The shade of a desk lamp hides the light source from the eyes and is the handle by which people aim the head. The datum is the head's centre; X points along the arm, Z up.

- It swings 0 to 30 degrees about Y, the arm's side rising, on two discs bonded inside it. They are 13 mm across, with inner faces at Y ±52.2 and a slit at the top against turning.
- The head's arms end in plates just inside the discs, from X -17.7 to 17.7, with tops at Z 7. They may serve as stops.
- The arm, 18 mm square, enters level from the X side and swings to straight down about an axis at X 42.
- The source is 51 mm across at Z -4. With the swing at 0, eyes up to 15 degrees below it must not see it, except on the arm's side.
- Warm air from the head must escape upward.
- Mass under 60 g.
- 5,000 a year.

A thin tapered tube, open at both ends, shades the source and lets warm air rise. It is moulded in PC-ABS, which stands warmth and knocks, with a 1.4 mm wall; the mass is about 44 g.

The mouth is 115 mm across at Z -35. Sight past its edge to the far side of the source drops 31 mm in 83, or 20 degrees, so the eye is covered. The taper to 105 mm at the top gives 3.4 degrees of draft.

A slot 22 mm wide runs from the mouth to Z 10, so the arm clears it from level to straight down. Opposite, a tab 14 by 18 mm gives fingers a hold away from the warm head.

On each side, one rib enters the disc's slit, and two more meet the arm's plate at 0 and 30 degrees. The stop ribs run up to the top edge and the disc's rib fades into the tapering wall, so the core draws straight out.

The part in CadQuery (millimetres):

```python
"""Shade."""

import cadquery as cq

LEAN = 0.06  # the radius shrinks by this much a millimetre of height
FINE_DRAFT = 0.5  # ribs and slot
HOUSING_H = 14
ARM_FLAT = 51.4
SHADE_D, SHADE_H, SHADE_DROP = 115, 82, 35
SHADE_WALL = 1.4
SHADE_SLOT_W, SHADE_SLOT_H, TAB_W, TAB_L = 22, 45, 14, 18
SHADE_RANGE = 30  # degrees of swing between the stop ribs
SHADE_STOP_X, SHADE_STOP_Y = (15, -10), 47.4  # ribs that meet the arms' end plates at each end of the swing
PIVOT_NOTCH_R = 5
GROMMET_LIP = 0.8
PIVOT_FACE = ARM_FLAT + GROMMET_LIP


def turn(*corners):
    """Revolves the outline (r, z) about Z."""
    return cq.Workplane("XZ").polyline(corners).close().revolve(360, (0, 0, 0), (0, 1, 0))


def slab(x0, x1, y0, y1, z0, z1, draft):
    """A block with these sides at z0, which narrows by the draft toward z1."""
    return (
        cq.Workplane("XY", origin=((x0 + x1) / 2, (y0 + y1) / 2, z0))
        .rect(x1 - x0, y1 - y0)
        .extrude(z1 - z0, taper=draft)
    )


def shade_radius(z):
    return SHADE_D / 2 - LEAN * (z + SHADE_DROP)


def shade_slot():
    width = SHADE_SLOT_W + 0.8
    return (
        slab(SHADE_D / 2 - 10, SHADE_D / 2 + 5, -width / 2, width / 2, -SHADE_DROP, SHADE_SLOT_H - SHADE_DROP, FINE_DRAFT)
        .edges(">Z")
        .edges("|X")
        .fillet(4)
    )


def shade_tab(x0, x1):
    """The grip tab's outline, drawn out between two distances from the head's centre."""
    return (
        cq.Workplane("YZ", origin=(-x0, 0, 0))
        .polyline([
            (-TAB_W / 2, -SHADE_DROP),
            (0.4 - TAB_W / 2, -SHADE_DROP - TAB_L),
            (TAB_W / 2 - 0.4, -SHADE_DROP - TAB_L),
            (TAB_W / 2, -SHADE_DROP),
        ])
        .close()
        .extrude(x0 - x1)
        .edges("|X")
        .edges("<Z")
        .fillet(5)
    )


rim, top, tip = -SHADE_DROP, SHADE_H - SHADE_DROP, -SHADE_DROP - TAB_L - 1
shade = (
    turn(
        (shade_radius(tip) - SHADE_WALL, tip),
        (shade_radius(tip), tip),
        (shade_radius(top), top),
        (shade_radius(top) - SHADE_WALL, top),
    )
    .edges(">Z")
    .edges(cq.selectors.RadiusNthSelector(-1))
    .fillet(0.8)
)
below = (
    cq.Workplane("XY", origin=(0, 0, tip))
    .circle(SHADE_D)
    .extrude(rim - tip)
    .cut(shade_tab(SHADE_D / 2 - 5, SHADE_D / 2 + 5))
)
shade = shade.cut(below).cut(shade_slot())

# On each side, two stop ribs and the rib that keys the pivot
ribs = slab(-0.85, 0.85, PIVOT_FACE - 0.2, SHADE_D / 2, top, PIVOT_NOTCH_R, FINE_DRAFT)
for x, swing in zip(SHADE_STOP_X, (0, SHADE_RANGE)):
    above_arm = (
        cq.Workplane("XY", origin=(0, 0, HOUSING_H / 2))
        .box(2 * SHADE_D, 2 * SHADE_D, SHADE_D, centered=(True, True, False))
        .rotate((0, 0, 0), (0, 1, 0), swing)
    )
    stop = slab(x - 0.85, x + 0.85, SHADE_STOP_Y, SHADE_D / 2, top, 0, FINE_DRAFT)
    ribs = ribs.union(stop.intersect(above_arm))
ribs = ribs.intersect(
    turn(
        (0, rim),
        (shade_radius(rim) - SHADE_WALL / 2, rim),
        (shade_radius(top) - SHADE_WALL + 0.3, top),
        (0, top),
    )
)

result = shade.union(ribs).union(ribs.mirror("XZ"))
```
